Before a cryopump is cooled, a roughing pump empties it through a hose with a KF25 end. The hose joins a pipe that stands upright on the vessel. Design the connection on that pipe, with the pipe's axis as datum.

- Pipe: 304, 20 mm outside, with a 14 mm hole in its side. Permanent gas-tight joint.
- Hose: KF25, so a 40 mm rim 3 mm thick at its edge, a 15° back for the clamp and a recess 26.2 mm across and 2.5 mm deep for the centring ring.
- Direction: level, away from the pump's axis.
- The vessel's edge is 33.5 mm out from the pipe's axis. The KF face must stand at least 20 mm beyond it, so that the hose can turn down.
- Load: the evacuated hose, 30 mm in mean diameter, pulls with 0.1 × 707 mm² = 71 N, possibly sideways.
- High vacuum inside.
- 400 a year.

The usual KF25 stub has a tube of 25 mm or more, which is wider than the 20 mm pipe and could not be welded to its side. So the rim and a narrower neck are turned as one piece from 304, which welds to the pipe.

The neck is 18 mm outside, the most that still lands on the pipe with 1 mm to spare at each side. Its 14 mm bore continues the pipe's hole and leaves a 2 mm wall. A sideways pull at the face bends it with 71 N × 45 mm = 3.2 N m, and 3,200 / 363 mm³ = 9 N/mm².

A saddle of 10 mm radius is milled into the end, so the neck sits on the pipe's curve. Its two tips are cut flat 6 mm from the pipe's axis.

The face is 55 mm from that axis, 21.5 mm beyond the vessel's edge. This also leaves 39 mm of neck behind the rim for the clamp.

The model, in build123d:

```python
"""Roughing flange, drawn with the neck upright: the origin is on the pipe's axis, which lies along y, and z runs out to the KF face."""

from math import radians, tan
from build123d import *

PIPE_D = 20
BRANCH_L = 55
BRANCH_D = 18
BRANCH_BORE = 14
BRANCH_TIP = 6
KF_D, KF_LIP, KF_RECESS, KF_DEPTH = 40, 3, 26.2, 2.5  # KF25 flange
UP = (Align.CENTER, Align.CENTER, Align.MIN)


def barrel(z, *steps, mode=Mode.ADD):
    """Round steps upward from z, each given as (diameter, height where it ends)."""
    for d, end in steps:
        with Locations((0, 0, z)):
            Cylinder(d / 2, end - z, align=UP, mode=mode)
        z = end


def bore(z, *steps):
    barrel(z, *steps, mode=Mode.SUBTRACT)


with BuildPart() as p:
    with BuildSketch(Plane.XZ):
        neck, rim, lip = BRANCH_D / 2, KF_D / 2, BRANCH_L - KF_LIP
        back = lip - (rim - neck) * tan(radians(15))
        Polygon((0, BRANCH_TIP), (neck, BRANCH_TIP), (neck, back), (rim, lip), (rim, BRANCH_L), (0, BRANCH_L), align=None)
    revolve()
    bore(0, (BRANCH_BORE, BRANCH_L - KF_DEPTH), (KF_RECESS, BRANCH_L))
    Cylinder(PIPE_D / 2, KF_D, rotation=(90, 0, 0), mode=Mode.SUBTRACT)  # saddle on the pipe

result = p.part
```
